- Job: hold a satellite receiver with compass above the tail of a drone, with a free view of the sky.
- Below: a level seat on a 1.3 mm nylon cover. Datum is the seat's centre.
- On both sides, parts of the cover rise up to 20 mm above the seat. The receiver's underside must stand over them.
- Above: the receiver, 48 mm across and 28 g, with two M2.5 threads 8 mm deep at x = ±6.
- Its lead, with the plug on, must pass down through the post. The cover has a slot for it, 14.5 mm along y and 6 mm wide.
- No magnetic material beyond the screws.
- Outdoors, dry; vibration from the rotors.
- 100 a year.

With 28 g on top, strength is no question. What shapes the post is the plug that has to go through it. I carry the cover's slot of 14.5 x 6 mm straight up, and the screws run beside the slot at ±6 mm in 3 mm holes. That leaves 1.5 mm of wall on both sides of each hole in a post of 18 mm diameter, so I can't go much thinner.

The height is 22 mm, which puts the receiver 2 mm over the parts of the cover beside it. The foot spreads to 24 mm because the cover below is thin, and a cone leads up from it.

Two long screws from inside the cover pass right through and pull receiver, post and cover together, so the post needs no threads. Sintered PA12 is non-magnetic, and printing it foot down needs no tool.

The model, in build123d:

```python
"""Mast."""

from build123d import *

PRINTED_HOLE = {2.5: 3, 3: 3.5, 4: 4.6}          # clearance holes in printed pieces, by thread size
HULL_Z = 247.5
HULL_H = 31.5
RIM_Z = HULL_Z + HULL_H
CANOPY_NOSE = [(-188.4, (19.8, 4.2), (19.2, 5.8), (18.2, 6.7), (16.5, 7)),
               (-185, (20.3, 7.7), (19.7, 9.3), (18.7, 10.2), (17, 10.5)),
               (-177.8, (26, 11.3), (25.4, 12.9), (24.4, 13.8), (22.7, 14.1)),
               (-164.5, (36, 18), (35.4, 19.6), (34.4, 20.5), (32.7, 20.8)),
               (-137, (51, 19), (41, 25.5), (28, 33.3), (26.3, 34.5)),
               (-113.7, (64.5, 18.5), (52, 27.5), (31.5, 36.8), (29.8, 38))]
CANOPY_HEAD = [CANOPY_NOSE[-1],
               (-88, (68.3, 17), (54, 29), (34.5, 41), (32.8, 41.5)),
               (-60, (64, 18), (49.5, 36.5), (34.5, 45), (33, 43.2)),
               (-30, (55, 21), (47, 40.5), (34, 46.5), (32.6, 44)),
               (0, (51.5, 25), (46, 42), (33.5, 47), (32, 44.4)),
               (28, (51, 26), (46, 42.5), (33, 47), (31.5, 44.5))]
CANOPY_TAIL = [CANOPY_HEAD[-1],
               (66, (51.3, 27), (47, 41), (35, 44), (33, 42.5)),
               (88, (55, 27), (49, 37), (38, 37), (28, 28)),
               (107, (64, 27.5), (54, 34), (42, 31.5), (24, 14)),
               (115, (70, 25.5), (57, 33), (44, 30.5), (24, 14)),
               (124.1, (73, 25), (59, 31.5), (46, 29.5), (24, 14)),
               (143, (73, 23.5), (60, 29.5), (48, 27.5), (24, 14)),
               (158, (68, 22), (59, 26.5), (49, 25), (24.5, 10.3)),
               (171.4, (60, 19.5), (56, 22.7), (50, 22.4), (25, 7))]   # rows of the cover: y, then (x, height over its rim) at four points across
REAR_DECK = CANOPY_TAIL[3][4][1]
PUCK_Z = 315
MAST_D, MAST_FOOT_D, MAST_SCREW_X = 18, 24, 6
MAST_WAY_W, MAST_WAY_L = 6, 14.5                 # passes the puck's plug
MAST_H = PUCK_Z - RIM_Z - REAR_DECK
UP = (Align.CENTER, Align.CENTER, Align.MIN)


def turned(profile, axis=Axis.Z):
    """The section of a round piece: (radius, z) about Z, or (x, radius) about X."""
    with BuildSketch(Plane.XZ if axis == Axis.Z else Plane.XY) as section:
        with BuildLine():
            Polyline(*profile, close=True)
        make_face()
    return section.sketch


with BuildPart() as mast:
    revolve(turned([(0, 0), (MAST_FOOT_D / 2, 0), (MAST_FOOT_D / 2, 2), (MAST_D / 2, 5), (MAST_D / 2, MAST_H), (0, MAST_H)]), Axis.Z)
    with BuildSketch():
        SlotOverall(MAST_WAY_L, MAST_WAY_W, rotation=90)
    extrude(amount=MAST_H, mode=Mode.SUBTRACT)
    with GridLocations(2 * MAST_SCREW_X, 0, 2, 1):
        Cylinder(PRINTED_HOLE[2.5] / 2, MAST_H, align=UP, mode=Mode.SUBTRACT)

result = mast.part
```
